This housing ends a palletizing arm and carries the tool drive. Datum: middle of its pivot; x back toward the robot, y right, z up, mm.

- Arm's fork: 168 wide, 102 deep behind the pivot.
- Bearings 50 x 80 x 20 from y ±50 outward, then 7 mm seals.
- Levelling link: 40 mm pin at x -310, z 240; its eye lies beyond y -152.
- Reducer below z -55 at x -270: pilot 120, eight M8 on 164.
- Motor above z -27: spigot 110, four M8 on 145, 130 square.
- Fork stops: one along a line 4° below level behind the pivot, y 27 to 84; one through (x -50, z 76) and (-112, 109), left of y -24.
- Cable clamp: x -150, y 96, two M6 at z ±33. Two M20 fittings: x -135, y ±20, below.

The link carries 8 kN every cycle, 23 in a bump. Hose water. Weight here costs scarce shoulder torque. 60 yearly.

Weight decides the material: aluminium A356, at little more than a third of iron's density. The shape is a pocket with a horn and bosses, so at 60 a year I sand-cast it and mill the seats. The mould parts at y 0. Left straight along the draw, the pivot's barrel, the stop behind it, the horn's boss and the underside would tear the sand, so they taper by 1.5°. That takes 2 mm off the barrel's radius at each end, and leaves 13 mm round the bearings. The pocket's core also forms the walls' upper edges and the stop on the left one. Both stops' faces are cast with metal to spare and milled flat to their lines, and so are the seats of the two M20 fittings. The stop behind the pivot begins only at y 27, so a core fills the room between it and the parting.

The motor stands in an open-topped pocket with 17 mm walls. Four 6.8 mm holes drain the pocket's floor, but the motor's seat lies 3 mm lower, and by them alone hose water would stand in it round the flange. So a groove 8 mm wide is milled from the seat to the drain at x -160, y 62. Its floor, at z -28, lies 1 mm below the seat, which so runs empty. Reducer and motor pilots are bored on one axis through the floor, 28 mm apart face to face. The bearing bores enter from both sides and stop at shoulders round a 68 mm way.

The left wall rises into the horn, whose boss holds the link's pin over 80 mm. The 8 kN comes every cycle, so a square step at the horn's foot would be a notch. Its inner face runs out into the wall at 1 in 3 instead, and a rib stands under the boss.

For the fork's stops, a solid ear 51 mm thick reaches 98 mm behind the pivot, and a corbel widens the left wall's sloping edge inward to y -29. The corbel's end is blended into the wall.

The model, in build123d:

```python
"""Wrist housing."""

import math
from functools import cache
from build123d import *

SHOULDER_OUT, SHOULDER_UP = 300, 720
ARM = 1300
WRIST_OUT = 270
CRANK_FRONT = (-310, 240)
SHOULDER = (-SHOULDER_OUT, SHOULDER_UP)
STOCK, DRAFT = 3, 1.5
LEAD_IN = 1
PILOT_PLAY = 0.04
SLIP = 0.03
PITCH = {3: 0.5, 4: 0.7, 6: 1, 8: 1.25, 10: 1.5, 12: 1.75, 16: 2, 20: 2.5}
TAP_DRILL = {3: 2.5, 4: 3.3, 6: 5, 8: 6.8, 10: 8.5, 12: 10.2, 16: 14, 20: 17.5}
CLAMP_D = 6.8  # holes by which castings are screwed to the machine's table
POINT = 0.3  # height of a drill's point, in diameters
GROOVE_W = 4
GROOVE_DEEP = 2.3
ZERO_D, ZERO_DEEP = 6, 12  # a reamed hole on each side of a driven joint: a gauge with two pins enters both at the axis's zero
DRUM_R = 250
UNION_THREAD = (20, 1.5)
TABLE_Z = 317
HOUSING_R = 200
BALANCER_Y = -195
BRACKET_OUT = 193
SMALL = dict(side=130, spigot=110, nose=6, pcd=145, screw=8, flange=12, shaft=22, shaft_l=55, end=6, key=6, key_up=2.5, body=158, notch=24, cap=38, power=(23, 104), signal=(17, 138))
HUB_R = 194
HEAD_R = 152
RING_R = 183
EAR_R = 98
EAR_DIP = 4
EAR_Y = (27, 78)
WRIST_SLOPE = ((-50, 76), (-112, 109))
CORBEL_Y = -29
WRIST_R, WRIST_WALL, WRIST_BOTTOM, TAIL_Y = 107, 17, -55, 78
HORN_WALL_Y, HORN_WALL_Z, HORN_TAPER = -69, 189, 3  # the horn's inner face and its foot, from which it runs out into the wall at 1 in 3
MOTOR_4_Z, MOTOR_4_SEAT = -27, 172
WRIST_DRAINS, WRIST_CLAMPS = [(x, s * y) for x, y in ((-160, 62), (-72, 20)) for s in (1, -1)], ((84, -28), (48, -44))
AIR_OUTLET, TOOL_OUTLET = (-135, 20), (-135, -20)  # in the wrist's floor
TAIL_WAY = 68
WRIST_BEARING = (50, 80, 20, 15.5)
WRIST_BEARING_Y = 50
WRIST_BORE, MOTOR_4_RING_D = WRIST_BEARING[1] - 0.04, 118
R4 = dict(step=194, body=184, pilot=120, case_pcd=164, carrier=130, carrier_pcd=104, ratio=66)
FLANGE_H = 45
FLANGE_RING = 186
EYE_R = 47
BEARING = (40, 68, 19, 14.5)
PIN_BORE = BEARING[0] + SLIP
PIN_PAD_R = 28
LONG_BOSS = 80
HORN_Y = -150
FITTING_THREAD = 14
CLAMP_HALF = (80, 34, 30)
CLAMP_SCREWS = 66
STAY = (154, 44, 10)
COLUMN_CLAMP = (10, BALANCER_Y + BRACKET_OUT - 2 + STAY[2], 745)
WRIST_CLAMP = (-150, 96, 0)


def ring(count, pcd, start=0.0, centre=(0, 0)):
    """Places on a bolt circle."""
    turns = [math.radians(start + 360 * k / count) for k in range(count)]
    return [(centre[0] + pcd / 2 * math.cos(a), centre[1] + pcd / 2 * math.sin(a)) for a in turns]


def polar(r, angle, centre=(0, 0)):
    return ring(1, 2 * r, angle, centre)[0]


def side(y):
    """A plane at y whose sketches are drawn in x and z; its normal points to -y."""
    return Plane((0, y, 0), (1, 0, 0), (0, -1, 0))


def level(z):
    return Plane.XY.offset(z)


def end(x):
    """A plane at x whose sketches are drawn in y and z."""
    return Plane.YZ.offset(x)


def outward(plane, angle, r, height, at=(0, 0)):
    """A plane that touches a round of radius r about the given plane's normal."""
    way = plane.from_local_coords(polar(1, angle)) - plane.origin
    return Plane(plane.from_local_coords((*polar(r, angle, at), height)), plane.z_dir, way)


def figure(*corners):
    """A closed outline. (u, v) is a corner, (u, v, r) a rounded one, [u, v] the middle of an arc."""
    edges, last, via = [], corners[0], None
    for c in (*corners[1:], corners[0]):
        if isinstance(c, list):
            via = c
            continue
        edges.append(Edge.make_three_point_arc(last[:2], tuple(via), c[:2]) if via else Edge.make_line(last[:2], c[:2]))
        last, via = c, None
    face = Face(Wire(edges))
    for c in corners:
        if isinstance(c, tuple) and len(c) == 3:
            face = face.fillet_2d(c[2], [face.vertices().sort_by_distance(c[:2])[0]])
    return face


def disc(r, at=(0, 0)):
    return Face(Wire.make_circle(r, Plane((*at, 0))))


def oblong(w, h, r, at=(0, 0)):
    return figure(*[(at[0] + a * w / 2, at[1] + b * h / 2, r) for a, b in ((-1, -1), (1, -1), (1, 1), (-1, 1))])


def pad(plane, outline, height, slope=0.0, edge=0.0, root=0.0, mode=Mode.ADD):
    """Extrudes an outline from a plane, with draft, and with its far and its near edge rounded."""
    way = plane.z_dir * math.copysign(1, height)
    with BuildPart(mode=Mode.PRIVATE) as lump:
        extrude(plane * outline, abs(height), dir=way)
        is_end = lambda f: f.geom_type == GeomType.PLANE and abs(f.normal_at().dot(way)) > 0.9999
        if slope:
            draft([f for f in lump.faces() if not is_end(f)], Plane(plane.origin, z_dir=way), slope)
        for radius, k in ((edge, -1), (root, 0)):
            if radius:
                fillet(sorted(filter(is_end, lump.faces()), key=lambda f: f.center().dot(way))[k].edges(), radius)
    if mode != Mode.PRIVATE:
        add(lump.part, mode=mode)
    return lump.part


def turned(plane, *profile, at=(0, 0), mode=Mode.ADD):
    """Revolves a profile of (radius, height) about the plane's normal."""
    seat = plane.location * Pos(*at)
    return revolve(seat * (Plane.XZ * figure(*profile)), Axis(seat.position, plane.z_dir), mode=mode)


def sink(plane, places, *steps, lead=0.0, point=False, up=False):
    """Stepped holes (diameter, depth) against the plane's normal, or along it if up."""
    way, profile, last = 1 if up else -1, [(0, 0)], 0
    for d, depth in steps:
        profile += [(d / 2 + lead, 0), (d / 2, lead)] if lead and not last else [(d / 2, last)]
        profile.append((d / 2, depth))
        last = depth
    profile.append((0, last + POINT * steps[-1][0] * point))
    tool = Solid.revolve(Plane.XZ * figure(*[(r, way * h) for r, h in profile]), 360, Axis.Z)
    add([plane.location * Pos(*p) * tool for p in places], mode=Mode.SUBTRACT)


def through(plane, places, d, depth, up=False):
    sink(plane, places, (d, depth), up=up)


def tapped(plane, places, size, depth, up=False):
    """Blind threads, drilled three pitches deeper."""
    sink(plane, places, (size, depth), (TAP_DRILL[size], depth + 3 * PITCH[size]), point=True, up=up)


def zero_holes(*planes):
    for plane in planes:
        sink(plane, [(0, 0)], (ZERO_D, ZERO_DEEP), point=True)


def seal_groove(plane, d, at=(0, 0), up=False):
    """Face groove for an O-ring of mean diameter d."""
    deep = GROOVE_DEEP if up else -GROOVE_DEEP
    a, b = (d - GROOVE_W) / 2, (d + GROOVE_W) / 2
    turned(plane, (a, 0), (b, 0), (b, deep), (a, deep), at=at, mode=Mode.SUBTRACT)


def motor_bolts(m, centre=(0, 0)):
    return ring(4, m["pcd"], 45, centre)


R4_CASE_BOLTS = ring(8, R4["case_pcd"], 22.5)
AXIS_4_AT = (-WRIST_OUT, 0)
TABLE_R = 244
ZEROS = dict(
    base=[outward(Plane.XY, 90, DRUM_R - 1, 204)],
    column=[outward(Plane.XY, 90, TABLE_R, TABLE_Z + 12), outward(side(0), 300, HOUSING_R + 1, 96, SHOULDER)],
    arm=[outward(side(0), 300, HUB_R, 136), outward(side(0), 20, HEAD_R, 136, (0, ARM))],
    forearm=[outward(side(0), 20, RING_R, 100)],
    wrist=[outward(Plane.XY, 90, WRIST_R, WRIST_BOTTOM + 14, AXIS_4_AT)],
    flange=[outward(Plane.XY, 90, FLANGE_RING / 2, FLANGE_H - 7.5)],
)


def clamp_seat(at):
    """Seat of a cable clamp, facing +y. On this housing its x runs upright, across the level cables."""
    return Plane(at, (1, 0, 0) if at is COLUMN_CLAMP else (0, 0, 1), (0, 1, 0))


CLAMP_BOLTS, CLAMP_PAD = ring(2, CLAMP_SCREWS), (CLAMP_HALF[0] + 6, CLAMP_HALF[2] + 6, 6)


def wrist_plan(inset, tail):
    x, r, y = -WRIST_OUT, WRIST_R - inset, TAIL_Y - inset - 1
    a = math.radians(8)
    return figure((x + r * math.sin(a), r * math.cos(a)), [x - r, 0], (x + r * math.sin(a), -r * math.cos(a)), (-78, -y, 60), (tail, -y, 9), (tail, y, 9), (-78, y, 60))


def corbel(mode):
    """Widens the left wall's edge, where the fork lands on it when the arm hangs."""
    rear, front = WRIST_SLOPE
    pad(side(CORBEL_Y), figure((rear[0], rear[1] + STOCK), (front[0], front[1] + STOCK, 5), (front[0], front[1] - 14, 6), (rear[0], 26)), TAIL_Y - 8 + CORBEL_Y, mode=mode)


@cache
def wrist_skin():
    with BuildPart() as p:
        pad(level(WRIST_BOTTOM + 1), wrist_plan(0, 0), 306, root=5)
        z, rise = WRIST_BOTTOM + 1.5, 120 * math.tan(math.radians(DRAFT))
        pad(end(-400), figure((0, z), (120, z + rise), (120, z - 9), (-120, z - 9), (-120, z + rise)), 410, mode=Mode.SUBTRACT)  # the underside's draft, to both sides of the parting at y 0
        pad(side(120), figure((5, 54), [-154, 137], (-274, 256), (5, 256)), 240, mode=Mode.SUBTRACT)
        pad(end(-400), figure((HORN_WALL_Y, 260), (HORN_WALL_Y, 176, 60), (-36, 106, 80), (22, 54, 40), (120, 54), (120, 260)), 410, mode=Mode.SUBTRACT)
        pad(side(120), figure((5, 32), (-84, 32, 12), (-110, 70), (5, 70)), 120 - EAR_Y[0] + 5, mode=Mode.SUBTRACT)  # clears the fork's lug
        corbel(Mode.ADD)
        pad(clamp_seat(WRIST_CLAMP), oblong(*CLAMP_PAD), -16)
        pad(level(WRIST_BOTTOM - STOCK), disc(R4["step"] / 2 + 1, AXIS_4_AT), 10)
        for s in (1, -1):
            pad(side(0), disc(-WRIST_BOTTOM + 0.5), s * TAIL_Y, DRAFT)  # the pivot's barrel
            pad(side(0), oblong(38, 8, 2, (AIR_OUTLET[0], WRIST_BOTTOM + 1)), s * 38, DRAFT)  # seats of the M20 fittings
        pad(side(HORN_Y + LONG_BOSS + STOCK), disc(EYE_R + 1, CRANK_FRONT), LONG_BOSS + STOCK - 1, DRAFT)
        pad(side(HORN_Y + STOCK), disc(PIN_PAD_R, CRANK_FRONT), 2 * STOCK, DRAFT)
        pad(end(CRANK_FRONT[0] - 8), figure((-85, 205), (HORN_Y + 3, 205), (HORN_Y + 3, 189), (-97, 111), (-85, 111)), 16)  # rib under the horn, with flanks that blend into the wall
        pad(Plane((CRANK_FRONT[0], -122, 149), (1, 0, 0), (0, -78, -50)), oblong(17, 92, 4), -45, -10, root=2)
        ear = figure(polar(30, 6 - EAR_DIP), (*polar(EAR_R, 2 - EAR_DIP), 5), list(polar(EAR_R, -22)), (math.sqrt(EAR_R ** 2 - 53 ** 2), -53, 5), (10, -53))
        pad(side(EAR_Y[0]), ear, EAR_Y[0] - EAR_Y[1], DRAFT)  # ear inside the fork, with stock on its land
    return p.part


@cache
def wrist_rooms():
    with BuildPart() as p:
        pad(level(MOTOR_4_Z + STOCK), wrist_plan(WRIST_WALL, -56), HORN_WALL_Z - MOTOR_4_Z - STOCK, root=3)
        taper = figure((HORN_WALL_Y, HORN_WALL_Z), (-WRIST_R, HORN_WALL_Z), (-WRIST_R, HORN_WALL_Z - HORN_TAPER * (WRIST_R + HORN_WALL_Y)))
        pad(end(-WRIST_OUT - WRIST_R), taper, 2 * WRIST_R, mode=Mode.SUBTRACT)
        corbel(Mode.SUBTRACT)
        x, z = WRIST_SLOPE[1]
        blend = figure((x + 8, -50), (x, -50), [x - 5, -62], (x - 18, -69), (x - 18, -74), (x + 8, -74))
        pad(level(z - 11), blend, 40, mode=Mode.SUBTRACT)  # blends the corbel's end into the wall
        pad(level(WRIST_BOTTOM - 20), disc(SMALL["spigot"] / 2 - STOCK, AXIS_4_AT), 60)
        pad(side(110), disc(TAIL_WAY / 2), 220)
    return p.part


def pin_seat(at, y, way, length, r=EYE_R + 4, d=2 * EYE_R + 8):
    """Both faces and the bore of a boss for a link pin whose head lies at y, on the side way."""
    through(side(y), [at], d, 20, up=way < 0)
    sink(side(y), [at], (PIN_BORE, length + 2), lead=LEAD_IN, up=way > 0)
    through(side(y - way * length), [at], 2 * r, 8, up=way > 0)


with BuildPart() as p:
    add(wrist_skin())
    add(wrist_rooms(), mode=Mode.SUBTRACT)
    under = level(WRIST_BOTTOM)
    through(under, [AXIS_4_AT], R4["step"] + 6, 8)
    sink(under, [AXIS_4_AT], (R4["pilot"] + PILOT_PLAY, 9), (SMALL["spigot"] + PILOT_PLAY, 34), lead=LEAD_IN, up=True)
    through(level(MOTOR_4_Z), [AXIS_4_AT], MOTOR_4_SEAT, 6, up=True)
    through(level(MOTOR_4_Z), [AXIS_4_AT], MOTOR_4_RING_D, GROOVE_DEEP)
    seal_groove(under, R4["pilot"] + 10, AXIS_4_AT, up=True)
    tapped(under, [(x - WRIST_OUT, y) for x, y in R4_CASE_BOLTS], 8, 16, up=True)
    through(under, motor_bolts(SMALL, AXIS_4_AT), 8, 30, up=True)
    through(under, WRIST_DRAINS, CLAMP_D, 34, up=True)
    through(under, [AIR_OUTLET, TOOL_OUTLET], UNION_THREAD[0], 34, up=True)
    pad(level(WRIST_BOTTOM + 1), oblong(44, 80, 1, (AIR_OUTLET[0], 0)), -8, mode=Mode.SUBTRACT)  # seats of the M20 fittings
    x, y = WRIST_DRAINS[0]
    pad(Plane((x, y, MOTOR_4_Z - 1), (-WRIST_OUT - x, -y, 0), (0, 0, 1)), oblong(50, 8, 3.9, (21, 0)), 8, mode=Mode.SUBTRACT)  # groove that empties the motor's seat into a drain
    pad(side(EAR_Y[1] + 1), figure(polar(56, -EAR_DIP), polar(106, -EAR_DIP), (106, 9), (56, 9)), EAR_Y[1] - EAR_Y[0] + 2, mode=Mode.SUBTRACT)  # mills the ear's land
    (x0, z0), (x1, z1) = WRIST_SLOPE
    slope = Plane(((x0 + x1) / 2, CORBEL_Y - 20, (z0 + z1) / 2), (x1 - x0, 0, z1 - z0), (z1 - z0, 0, x0 - x1))
    pad(slope, oblong(72, 50, 1), 8, mode=Mode.SUBTRACT)  # and the corbel's
    through(side(EAR_Y[1]), WRIST_CLAMPS, CLAMP_D, EAR_Y[1] - EAR_Y[0], up=True)
    tapped(clamp_seat(WRIST_CLAMP), CLAMP_BOLTS, 6, FITTING_THREAD)
    zero_holes(*ZEROS["wrist"])
    for s in (1, -1):
        sink(side(s * TAIL_Y), [(0, 0)], (WRIST_BORE, TAIL_Y - WRIST_BEARING_Y), lead=LEAD_IN, up=s > 0)
    pin_seat(CRANK_FRONT, HORN_Y + LONG_BOSS, 1, LONG_BOSS, PIN_PAD_R + 2)

result = p.part
```
